At the tail of a small drone, one piece has to hold the GPS module and the antennas, and survive crashes.

Positions in mm, from the midpoint between the two rear posts, on the lower deck's upper face:
- Posts 5 across and 22 high, at 12.75 to either side.
- The upper deck lies on the posts and ends 4.7 behind them. The lower deck ends 4 behind them.
- GPS module 18 x 18 x 6, with a plug on its underside. It must face the sky, clear of the upper deck.
- Three antenna leads, 1.13 to 1.8 thick, come from between the decks. Their plugs are already fitted.
- A receiver antenna: a bar 2.6 thick, lying across the frame, with a boss 6 x 5 in its middle.

Everything must stay in place at 10 g. The GPS module and the receiver antenna must come out by hand; the leads are laid in before the upper deck goes on. 500 a year, over three years.

The GPS module and the receiver antenna are to be let go by hand, so the piece itself should stretch. TPU does that and bends in a crash. Injection moulding suits 1,500 pieces over three years; the pull is along the post holes, with 0.5° of draft. The GPS pocket leans 17° off this pull and reaches 2.3 mm in under its front edge, so it needs a loose core that leaves the mould with the piece and is then drawn out along the lean.

Two sleeves with a 4.7 mm bore stretch over the 5 mm posts. The brow stands 0.3 mm above them, so the upper deck presses the holder down.

The GPS pocket lies behind the deck and leans back 17°. Its seat is 17.7 mm square, and a bead narrows the mouth to 17.2 mm above the module. A slot in the floor lets the plug down.

Fitted plugs rule out closed holes for the leads. Each lead is pressed sideways through a V and a 0.7 mm slit into a 1 mm seat. The antenna bar snaps in from below through a 1.7 mm throat, and its boss sits in a gap that stops it sliding. Grip at 10 g is to be tested.

The part in FreeCAD (millimetres):

```python
"""Tail holder."""

import math
import FreeCAD as App
import Part
from FreeCAD import Vector

LEAD_IN = 0.3  # at the mouths of the post holes
STRETCH = 0.15  # a TPU seat is so much smaller on each side than what it grips
DRAFT = 0.5
FAR = 40.0  # lies clear of the tail holder
STANDOFF_D = 5.0
STANDOFF_L = 22.0
REAR_POST = (86.0, 12.75)
TRAY_LIP, TRAY_SLOPE = (33.2, 13.5), 17
TRAY_W, TRAY_WALL = 23.4, 2.4
GPS, GPS_T = 18.0, 6.0  # a standard 18 x 18 x 6 GPS module
POCKET_MOUTH, POCKET_DEEP, POCKET_R = (18.4, 19.0), 8.2, 0.6
CATCH, CATCH_DEPTHS = 0.4, (1.2, 1.8)  # a bead under the pocket's mouth closes over the module
PLUG_SLOT_AT, PLUG_SLOT = (22.0, -6.8), (8.0, 3.2, 0.6)  # lets the module's plug down through the floor
SLEEVE_X, SLEEVE_R = -0.8, 4.7
BROW_X, BROW_R, LIP_R = 3.2, 0.6, 0.8
BROW_SQUEEZE = 0.3  # the upper deck presses on the brow
TAIL_FRONT = [(-3.4, 8.0, 1), (-6.0, 8.0, 0)]
TAIL_UNDERSIDE = [(-6.0, 0, 0), (4.0, 0, 0), (5.0, 6.0, 0), (20.0, 6.0, 0), (28.9, 3.7, LIP_R)]
TAIL_HALF = [(1.5, 9.0, 0), (0, 16.0, 0), (2.5, 16.0, 3), (6.0, 13.8, 6), (13.0, TRAY_W / 2, 10), (TRAY_LIP[0], TRAY_W / 2, 0)]
BAY_HALF, DECK_T = [(3.4, 7.6, 0), (6.5, 10.2, 1.5), (9.0, 10.2, 1)], 3.0
DOOR_H = 9.0  # the bay is open to the front up to here, for the plugs
LEAD_X, LEAD_PITCH, LEAD_MOUTH = 8.0, 8.6, 2.0
LEAD_D = 1.0  # grips coax of 1.13 to 1.8 mm
SLIT_W, SLIT_ANGLE = 0.7, 35
SLIT_ENTRY = (3.0, 2.8)  # the length and width of the V that leads into a slit
TUBE_AT, TUBE_D = (13.3, 5.5), 8.0
T_BAR, T_BOSS = 2.6, (6.0, 5.0)  # the receiver's T antenna snaps into the tube from below, and its boss sits in a gap in the middle
T_THROAT, T_ENTRY = 1.7, 2.8


def both_sides(places):
    """Each place and its mirror image in y, the left one first."""
    return [(x, side * y) for x, y in places for side in (-1, 1)]


def whole(half):
    """A symmetric outline from the corners of its half at +y."""
    return half + [(x, -y, r) for x, y, r in reversed(half)]


def outline(corners, inset=0):
    """A wire from corners (x, y, radius), which may run either way round, moved inwards by inset."""
    if sum(a[0] * b[1] - b[0] * a[1] for a, b in zip(corners, corners[1:] + corners[:1])) < 0:
        corners = corners[::-1]
    points = [Vector(x, y, 0) for x, y, _ in corners]
    runs = [(b - a).normalize() for a, b in zip(points, points[1:] + points[:1])]
    bends = []
    for point, corner, before, after in zip(points, corners, runs[-1:] + runs[:-1], runs):
        radius = corner[2]
        along = before + after
        point = point + Vector(-along.y, along.x, 0) * (inset / (1 + before.dot(after)))
        if radius:
            radius -= math.copysign(inset, before.cross(after).z)
            half_turn = before.getAngle(after) / 2
            reach = radius * math.tan(half_turn)
            middle = point + (after - before).normalize() * (radius / math.cos(half_turn) - radius)
            bends.append((point - before * reach, middle, point + after * reach))
        else:
            bends.append((point, None, point))
    edges = []
    for (start, middle, end), following in zip(bends, bends[1:] + bends[:1]):
        if middle is not None:
            edges.append(Part.Arc(start, middle, end).toShape())
        edges.append(Part.LineSegment(end, following[0]).toShape())
    return Part.Wire(edges)


def rectangle(width, length, radius):
    """The corners of a rounded rectangle about the origin."""
    return whole([(-width / 2, length / 2, radius), (width / 2, length / 2, radius)])


def prism(corners, length):
    """An outline extruded up from z = 0."""
    return Part.Face(outline(corners)).extrude(Vector(0, 0, length))


def drafted(corners, length, inset_bottom, inset_top):
    """A prism with drafted sides."""
    top = outline(corners, inset_top).translated(Vector(0, 0, length))
    return Part.makeLoft([outline(corners, inset_bottom), top], True, True)


def across(corners):
    """A prism along y, right across the tail holder, from corners (x, z, radius)."""
    upright = App.Placement(Vector(0, FAR, 0), App.Rotation(Vector(1, 0, 0), 90))
    return prism(corners, 2 * FAR).transformed(upright.toMatrix())


def rod(radius):
    """A cylinder along y on the axis of the antenna tube."""
    return Part.makeCylinder(radius, 2 * FAR, Vector(TUBE_AT[0], -FAR, TUBE_AT[1]), Vector(0, 1, 0))


def tray_height(x):
    """The height of the tail holder's sloping top."""
    return TRAY_LIP[1] + (TRAY_LIP[0] - x) * math.tan(math.radians(TRAY_SLOPE))


def on_tray(x, y=0):
    """The placement on the tail holder's top at x and y, with z square to the slope."""
    return App.Placement(Vector(x, y, tray_height(x)), App.Rotation(Vector(0, 1, 0), TRAY_SLOPE))


def tray_plane():
    """The tail holder's top, with its origin in the middle of the pocket."""
    return on_tray(TRAY_LIP[0] - (TRAY_WALL + POCKET_MOUTH[0] / 2) * math.cos(math.radians(TRAY_SLOPE)))


def pocket_sections():
    """The GPS pocket from its mouth down: the lead-in, the bead, and the seat that stretches round the module."""
    throat, seat = [GPS - 2 * CATCH] * 2, [GPS - 2 * STRETCH] * 2
    rows = [(0, POCKET_MOUTH), *[(depth, throat) for depth in CATCH_DEPTHS], (POCKET_DEEP - GPS_T - STRETCH, seat), (POCKET_DEEP, seat)]
    return [outline(rectangle(*size, POCKET_R)).translated(Vector(0, 0, -depth)).transformed(tray_plane().toMatrix())
            for depth, size in rows]


height = STANDOFF_L + BROW_SQUEEZE
draft_inset = height * math.tan(math.radians(DRAFT))
slits = [(side * LEAD_PITCH, side * SLIT_ANGLE) for side in (-1, 0, 1)]

bay = drafted(whole(BAY_HALF), height, 0, draft_inset)
above = Part.makeBox(2 * FAR, 2 * FAR, FAR, Vector(-FAR, -FAR, -DECK_T))
bay = bay.cut(above.transformed(tray_plane().toMatrix()))
bay = bay.fuse(Part.makeBox(2 * LEAD_X, 2 * BAY_HALF[0][1], DOOR_H, Vector(-LEAD_X, -BAY_HALF[0][1], 0))).removeSplitter()

part = drafted(whole(TAIL_HALF), height, draft_inset, 0)
for x, y in both_sides([(SLEEVE_X, REAR_POST[1])]):
    part = part.fuse(Part.makeCone(SLEEVE_R - draft_inset, SLEEVE_R, height, Vector(x, y, 0)))
part = part.removeSplitter()

side_view = across([*TAIL_FRONT, *TAIL_UNDERSIDE, (*TRAY_LIP, LIP_R), (BROW_X, tray_height(BROW_X), BROW_R)])
part = part.common(side_view.fuse(rod(TUBE_D / 2)).removeSplitter())
part = part.cut(bay)
part = part.cut(Part.makeLoft(pocket_sections(), True, True))
part = part.cut(prism(rectangle(*PLUG_SLOT), TRAY_LIP[1]).translated(Vector(*PLUG_SLOT_AT, 0)))

for y, angle in slits:
    neck = (LEAD_X - BROW_X) / math.cos(math.radians(angle))
    half = [(0, SLIT_W / 2, 0), (-neck, SLIT_W / 2, 0), (-neck - SLIT_ENTRY[0], SLIT_ENTRY[1] / 2, 0)]
    slit = prism(whole(half), height).fuse(Part.makeCylinder(LEAD_D / 2, height)).removeSplitter()
    place = App.Placement(Vector(LEAD_X, y, 0), App.Rotation(Vector(0, 0, 1), angle))
    part = part.cut(slit.transformed(place.toMatrix()))
for y, _ in slits:
    mouth = Part.makeCone(0, LEAD_MOUTH, LEAD_MOUTH, Vector(0, 0, -LEAD_MOUTH / 2))
    part = part.cut(mouth.transformed(on_tray(LEAD_X, y).toMatrix()))

for _, y in both_sides([REAR_POST]):
    hole_r, mouth_r = STANDOFF_D / 2 - STRETCH, STANDOFF_D / 2 + LEAD_IN
    part = part.cut(Part.makeCylinder(hole_r, height, Vector(0, y, 0)))
    part = part.cut(Part.makeCone(mouth_r, hole_r, mouth_r - hole_r, Vector(0, y, 0)))

# the entry runs on down, clear of the tube
snap_half = [(T_ENTRY / 2, -TUBE_D), (T_ENTRY / 2, -TUBE_D / 2), (T_THROAT / 2, -T_BAR / 2), (T_THROAT / 2, 0)]
snap = snap_half + [(-x, z) for x, z in reversed(snap_half)]
entry = across([(TUBE_AT[0] + x, TUBE_AT[1] + z, 0) for x, z in snap])
part = part.cut(entry.fuse(rod(T_BAR / 2 - STRETCH)).removeSplitter())
part = part.cut(Part.makeBox(2 * T_BOSS[1], T_BOSS[0], TUBE_D,
                             Vector(TUBE_AT[0] - 1.5 * T_BOSS[1], -T_BOSS[0] / 2, TUBE_AT[1] + T_BOSS[1] / 2 - TUBE_D)))

result = part.removeSplitter()
Part.show(result)
```
